Positions in mm from the front end.

- Job: hollow motor shaft of a robot joint. It drives a strain wave generator and carries brake and encoder.
- Through the middle: a tube of Ø11.1 that turns separately.
- From 0.5 ahead of the front end to 3.5: lip seal, nominal shaft Ø22.
- 4 to 17.5: wave generator, bore 22, pressed on from the front.
- 30.5 to 34.5: lip seal, nominal shaft Ø25.
- 36.5 and 86: front faces of two 6805 bearings (25 × 37 × 7). The front one also goes on from the front and must be held both ways.
- 49 to 76: magnet ring, bore 51, bonded.
- From 99: brake washers, bore Ø20.2 with flats 18.15 apart. Washers, star and springs stack 5 mm high and need an end stop.
- 106.9 to 111.4: encoder ring, bore 14.
- Load: 2.4 N m at 3,025 rpm, 160 N thrust either way.
- Grease at the front end. 4,500 a year.

Strength doesn't decide this shaft: 2.4 N m gives only about 1.3 MPa in the Ø22 nose with its 12 mm bore. The seals decide the material. Their lips need hard, smooth lands, so I turn 42CrMo4, induction harden the lands and grind the seats.

The steps follow the order of fitting. The seal land at the tip is Ø21.96, so the wave generator slides over it before it presses onto Ø22.03. The next land is Ø24.96, which lets the front bearing pass to its Ø25.01 seat. A Ø27.6 shoulder stops that bearing on its inner ring only, and a circlip in a Ø23.9 groove holds it the other way.

The magnet ring is bonded to Ø50.95 against a 1.5 mm collar. Behind the rear bearing the shaft drops to Ø20 with two flats, which drive the washers without a key. A Ø19 groove takes the circlip that holds the stack.

The model, in FreeCAD:

```python
"""Large rotor shaft. Its front end lies at z = -68, and +z points to the rear."""

from math import hypot
import FreeCAD as App
import Part
from FreeCAD import Vector

SHOULDER_STEP = 140.5
step = SHOULDER_STEP  # between the centres of two coupled modules
seat = 61  # centre to the side port's seat
spline_w = 10
roller_w = 19.7
brim_t = 3.3  # of the flexspline
nose_d = 22  # rotor shaft under the wave generator
nose_seal = (28, 4)  # outside, width
bearing = (25, 37, 7)  # 6805
stator = (85, 63, 23)  # outside, inside, stack
stator_z = -17
rotor_bore = 51
deck = 30  # rear face of the carrier, on which brake, encoders and board stand
brake_d = 20  # rotor shaft under the brake
brake_flats = 18  # across the two flats that drive the friction washers
clutch_d = 38  # friction washers
circlip = (19, 1.2)  # DIN 471: groove, thickness

SPLINE_SEAT = 15
FIT, LEAD_IN = 0.02, 0.4  # radial play of a small pilot; chamfer
CARRIER_T = 10
CARRIER_PILOT = 2
RETAINER_BORE = 34.4
THRUST_CLIP = (23.9, 1.2)  # DIN 471: groove, thickness
CLUTCH_H = 1.7
ROTOR_HOLE, ROTOR_TAIL = 12, 14
LOWER_SPACER = 14
CLUTCH_Z, FRICTION_T, STAR_T = 1, 0.91, 1.52
STAR_Z = CLUTCH_Z + FRICTION_T
CLUTCH_SPRING_Z = STAR_Z + STAR_T + FRICTION_T
ENCODER_H = 4.5
MOTOR_RING_Z = 8.9
RING_PLAY = 0.01
GLUE_GAP = 0.05

face = seat - step
spline_z = face + SPLINE_SEAT
roller_z = spline_z + spline_w + 1
brim_z = roller_z + roller_w
front_z = brim_z + brim_t
stator_top = stator_z + stator[2]
carrier_z = deck - CARRIER_T
bearing_z = (front_z - 1, carrier_z - CARRIER_PILOT)
circlip_z = deck + CLUTCH_SPRING_Z + CLUTCH_H
THRUST_CLIP_Z = bearing_z[0] - THRUST_CLIP[1]


def chamfered(corners):
    """An outline of (r, z); a corner given as (r, z, c) is broken by c."""
    points = []
    for before, (r, z, *size), after in zip([corners[-1], *corners], corners, [*corners[1:], corners[0]]):
        for other in (before, after) if size else ():
            share = size[0] / hypot(other[0] - r, other[1] - z)
            points.append((r + (other[0] - r) * share, z + (other[1] - z) * share))
        points += [] if size else [(r, z)]
    return points


def turned(corners):
    points = [Vector(r, 0, z) for r, z in chamfered(corners)]
    section = Part.Face(Part.makePolygon([*points, points[0]]))
    return section.revolve(Vector(0, 0, 0), Vector(0, 0, 1), 360)


def ring(bore, d, height, z=0):
    base = Vector(0, 0, z)
    return Part.makeCylinder(d / 2, height, base).cut(Part.makeCylinder(bore / 2, height, base))


def rotor_shaft_seats():
    """What is ground, as radius, from, to: seal land, wave generator, seal land, front and rear bearing."""
    nose, journal, cam, (front, rear) = nose_d / 2, bearing[0] / 2, spline_z + spline_w + 4, bearing_z
    return [(nose - FIT, spline_z - nose_seal[1] + 0.5, spline_z + 0.5), (nose + 0.015, spline_z + 0.5, cam), (journal - FIT, cam, front),
            (journal + 0.005, front, front + bearing[2]), (journal + 0.005, rear, deck + CLUTCH_Z)]


def rotor_shaft_outline():
    """The seats, the magnet ring against its collar, brake and encoder."""
    *ahead, (journal, rear, _) = rotor_shaft_seats()
    magnet, brake, tail, collar = (rotor_bore - GLUE_GAP) / 2, brake_d / 2, ROTOR_TAIL / 2 - RING_PLAY, stator_z - 2
    seats = [corner for k, (r, low, top) in enumerate(ahead) for corner in ((r, low) if k % 2 else (r, low, LEAD_IN), (r, top))]
    return [*seats, (journal + 1.3, seats[-1][1]),
            (journal + 1.3, collar - 1.5), (magnet + 1.5, collar - 1.5), (magnet + 1.5, collar), (magnet, collar), (magnet, stator_top + 2, 0.5),
            (journal + 1.3, stator_top + 2), (journal + 1.3, rear), (journal, rear), (journal, deck + CLUTCH_Z, 0.2), (brake, deck + CLUTCH_Z),
            (brake, deck + MOTOR_RING_Z, 0.2), (tail, deck + MOTOR_RING_Z), (tail, deck + MOTOR_RING_Z + ENCODER_H, 0.3)]


outside, (groove, clip) = rotor_shaft_outline(), circlip
part = turned([*outside, (ROTOR_HOLE / 2, outside[-1][1]), (ROTOR_HOLE / 2, outside[0][1])])
part = part.cut(ring(groove, clutch_d, clip + 0.1, circlip_z - 0.1))
part = part.cut(ring(THRUST_CLIP[0], RETAINER_BORE, THRUST_CLIP[1] + 0.1, THRUST_CLIP_Z - 0.1))
for x in (brake_flats / 2, -brake_flats / 2 - 2):
    part = part.cut(Part.makeBox(2, brake_d, LOWER_SPACER, Vector(x, -brake_d / 2, deck + CLUTCH_Z)))

result = part.removeSplitter()
Part.show(result)
```
